A machine's hood has side walls of 1.2 mm sheet steel, each with a door opening 856 mm high, and the upright edge beside the door's free side is too limp to lean on. Design the piece that stiffens this edge from inside, so that 50 N at mid-height moves it by less than 4 mm; 240 are needed a year. Take the wall's outer face and the opening's edge as datums: the shut door's free edge is 3 mm from the opening's edge, and its folded rim reaches 15 mm inward from the outer face. The door swings outward about an upright axis 389.5 mm from its free edge and 6 mm outside the outer face, and must never touch the piece. Beside the opening 133 mm of flat wall is free; the hood stands indoors and is painted as one with its wall.

The edge needs depth at right angles to the sheet, so I fold an angle from 1.2 mm DC01, the wall's own thickness, which welds to it evenly. It is laser-cut and bent once, with a 1.2 mm inside radius.

The 20 mm foot lies on the wall, pointing away from the opening, and the 17 mm leg stands inward. The angle alone has a second moment of about 1,160 mm⁴. Taken as a beam held at its ends, it gives 50 x 850³ / (48 x 210,000 x 1,160) = 2.6 mm, and the stress is about 116 MPa.

I set the heel 1 mm back from the opening's edge, 4 mm from the door. As the door opens, its inner corner swings out by 21² / (2 x 389.5) = 0.6 mm, which leaves 3.4 mm. The leg ends 18.2 mm from the wall's outer face, 3.2 mm past the door's rim. A length of 850 mm stops 3 mm short of the opening's corners at each end.

The part in FreeCAD (millimetres):

```python
"""Door jamb. Origin at the heel, at mid-length, on the wall's inner face: 1.2 inward from its outer face and 1 back from the opening's edge.
x runs along the upright edge, y toward the opening and z inward."""

import math
import FreeCAD as App
import Part
from FreeCAD import Vector

WALL_T = 1.2
DOOR = dict(h=850)
JAMB = dict(foot=20, depth=17)  # angles along a side door's opening


def folded(foot, depth, t, x):
    """Section of a sheet angle at x, with its outside heel at y = z = 0; bend of inside radius t."""
    def at(y, z):
        return Vector(x, y, z)

    def bend(r):
        return at(-2 * t + r * math.sqrt(0.5), 2 * t - r * math.sqrt(0.5))

    edges = [
        Part.LineSegment(at(-foot, 0), at(-2 * t, 0)),
        Part.Arc(at(-2 * t, 0), bend(2 * t), at(0, 2 * t)),
        Part.LineSegment(at(0, 2 * t), at(0, depth)),
        Part.LineSegment(at(0, depth), at(-t, depth)),
        Part.LineSegment(at(-t, depth), at(-t, 2 * t)),
        Part.Arc(at(-t, 2 * t), bend(t), at(-2 * t, t)),
        Part.LineSegment(at(-2 * t, t), at(-foot, t)),
        Part.LineSegment(at(-foot, t), at(-foot, 0)),
    ]
    return Part.Face(Part.Wire([e.toShape() for e in edges]))


length = DOOR["h"]

angle = folded(JAMB["foot"], JAMB["depth"], WALL_T, -length / 2).extrude(Vector(length, 0, 0))

result = angle
Part.show(result)
```
